The upper of two geared gripper jaws, 400 a year. It turns on a 3.95 mm pin in an 8 mm gap, swinging 25° from open to shut. It is driven only by the lower jaw, whose pin is 20 mm away and whose teeth are module 1.25, 16 to the full circle, 20° involute.

Measure from your pin with the jaw open, along the gripper's axis. The lower pin lies forward and inward, at 55° to that axis. One of the lower jaw's teeth is then centred 5.6° forward of the line between the pins, measured at the lower pin. Between the pins, the lower jaw's lever fills all but the far 2.75 mm of a 7.5 mm width, and reaches 15 mm from its own pin.

A flat finger 3 mm thick lies along the axis, its inner face 7.8 mm outward of your pin. Its 2.4 mm holes are 6.2 and 18.2 mm ahead of the pin. The pad on it presses with up to 2.3 N, 32 mm ahead. It runs dry in classrooms.

Teeth and pivot must run dry, so the jaw is acetal. At 400 a year it is milled from one side, teeth included.

The grip makes 2.3 × 32 = 74 N·mm, or 7.4 N at the 10 mm pitch radius. The lever leaves room for teeth only 2.5 mm wide with 0.25 mm clearance. Their root stress is 7.4 / (2.5 × 1.25 × 0.3) = 8 MPa, low for acetal. Three teeth cover the 25° swing, which is little more than one tooth step.

The body is 7.5 mm wide, so it has 0.25 mm each side in its gap. Its hub is 9 mm across round a 4.1 mm hole. The arm is 6.8 mm deep and runs 22 mm forward, past the front finger screw. The finger lies on its flat outer face, held by two 2.2 mm tapping screws in 1.7 mm pilots that pass right through.

The part in FreeCAD (millimetres):

```python
"""Upper jaw."""

import FreeCAD as App
import Part
from FreeCAD import Vector
from math import acos, asin, atan2, cos, degrees, radians, sin, tan

GRIPPER_ANGLE = -35
NEAR, FAR = -1, 1
SMALL_CHAMFER = 0.3
PITCH = 20  # between the two jaws' pins
JAW_HALF, JAW_HUB, JAW_BACK, JAW_PIVOT_HOLE = 3.75, 4.5, 1, 4.1
TOOTH_FACE = 2.5
MODULE, TEETH, BACKLASH = 1.25, 16, 0.2  # 20 degree involute
FINGER_GAP = 32
FINGER_HEEL = 3
JAW_NOSE = -16.5
FINGER_SCREWS = (-12.5, -0.5)
JAW_PILOT = 1.7
JAW_PILOT_DEPTH = 7.5


def polar(radius, angle, about=(0, 0)):
    return (about[0] + radius * cos(radians(angle)), about[1] + radius * sin(radians(angle)))


MESH_ANGLE = 90 + GRIPPER_ANGLE
JAW_PIVOT = polar(PITCH / 2, MESH_ANGLE)
JAW_SEAT = FINGER_GAP / 2 - JAW_PIVOT[1]
TOOTH_TIP, TOOTH_ROOT = MODULE * (TEETH / 2 + 1), MODULE * (TEETH / 2 - 1.25)


def upright(y, *points):
    """The points (x, z) of a side view at y."""
    return [Vector(x, y, z) for x, z in points]


def line(y, start, end):
    return Part.LineSegment(*upright(y, start, end)).toShape()


def arc(y, start, middle, end):
    return Part.Arc(*upright(y, start, middle, end)).toShape()


def toothed_sector(y):
    """Three teeth between four gaps, about the line to the other jaw's pin, and the web that joins them to the jaw."""
    step, pitch_radius = 360 / TEETH, MODULE * TEETH / 2
    base = pitch_radius * cos(radians(20))
    involute = lambda r: degrees(tan(acos(base / r)) - acos(base / r))
    half_gap = lambda r: step / 4 + degrees(BACKLASH / 4 / pitch_radius) + involute(r) - involute(pitch_radius)
    first = MESH_ANGLE + 180 - 2.25 * step
    last = first + 3 * step
    flank = lambda gap, side: [polar(r, gap + side * half_gap(r)) for r in (base, pitch_radius + 0.2, TOOTH_TIP + 0.1)]

    # the round bottom of a gap
    half_width = base * sin(radians(half_gap(base)))
    depth = base * cos(radians(half_gap(base))) - TOOTH_ROOT
    root_radius = (half_width ** 2 + depth ** 2) / (2 * depth)

    def half_root(gap, side):
        centre = polar(TOOTH_ROOT + root_radius, gap)
        return [polar(TOOTH_ROOT, gap), polar(root_radius, gap + 180 - side * 45, centre), flank(gap, side)[0]]

    edges = [
        line(y, (0, 0), polar(TOOTH_ROOT, 160)),
        arc(y, polar(TOOTH_ROOT, 160), polar(TOOTH_ROOT, (160 + first) / 2), polar(TOOTH_ROOT, first)),
        arc(y, *half_root(first, FAR)),
    ]
    for i in range(3):
        gap = first + i * step
        rising, falling = flank(gap, FAR), flank(gap + step, NEAR)
        edges += [arc(y, *rising), line(y, rising[2], falling[2]), arc(y, *reversed(falling))]
        if i < 2:
            edges.append(arc(y, falling[0], polar(TOOTH_ROOT, gap + step), flank(gap + step, FAR)[0]))
    edges += [
        arc(y, *reversed(half_root(last, NEAR))),
        line(y, polar(TOOTH_ROOT, last), (0, 0)),
    ]
    return Part.Face(Part.Wire(edges))


def jaw_pilots():
    """Where the finger's screws enter the jaw."""
    return [Vector(x - JAW_PIVOT[0], 0, JAW_SEAT) for x in FINGER_SCREWS]


nose = JAW_NOSE - JAW_PIVOT[0]
heel = (FINGER_HEEL - JAW_PIVOT[0], JAW_SEAT)

# the heel's slope aims at the hub's rim at 40 degrees, and meets the hub before it
aim = polar(JAW_HUB, 40)
slope = degrees(atan2(heel[1] - aim[1], heel[0] - aim[0]))
hub_end = polar(JAW_HUB, 2 * (slope - 90) - 40)
hub_start = polar(JAW_HUB, 180 - degrees(asin(JAW_BACK / JAW_HUB)))
outline = Part.Wire([
    line(-JAW_HALF, (nose, JAW_BACK), hub_start),
    arc(-JAW_HALF, hub_start, (0, -JAW_HUB), hub_end),
    line(-JAW_HALF, hub_end, heel),
    line(-JAW_HALF, heel, (nose, JAW_SEAT)),
    line(-JAW_HALF, (nose, JAW_SEAT), (nose, JAW_BACK)),
])
jaw = Part.Face(outline).extrude(Vector(0, 2 * JAW_HALF, 0))

teeth = toothed_sector(JAW_HALF).extrude(Vector(0, -TOOTH_FACE, 0))
teeth = teeth.common(Part.makeCylinder(TOOTH_TIP, 2 * JAW_HALF, Vector(0, 0, 0), Vector(0, 1, 0)))
jaw = jaw.fuse(teeth).removeSplitter()

jaw = jaw.cut(Part.makeCylinder(JAW_PIVOT_HOLE / 2, 4 * JAW_HALF, Vector(0, -2 * JAW_HALF, 0), Vector(0, 1, 0)))
mouth = [
    e for e in jaw.Edges
    if isinstance(e.Curve, Part.Circle)
    and abs(2 * e.Curve.Radius - JAW_PIVOT_HOLE) < 0.01
    and abs(e.Curve.Center.y + JAW_HALF) < 0.01
]
jaw = jaw.makeChamfer(SMALL_CHAMFER, mouth)

for pilot in jaw_pilots():
    jaw = jaw.cut(Part.makeCylinder(JAW_PILOT / 2, JAW_PILOT_DEPTH, pilot, Vector(0, 0, -1)))

result = jaw
Part.show(result)
```
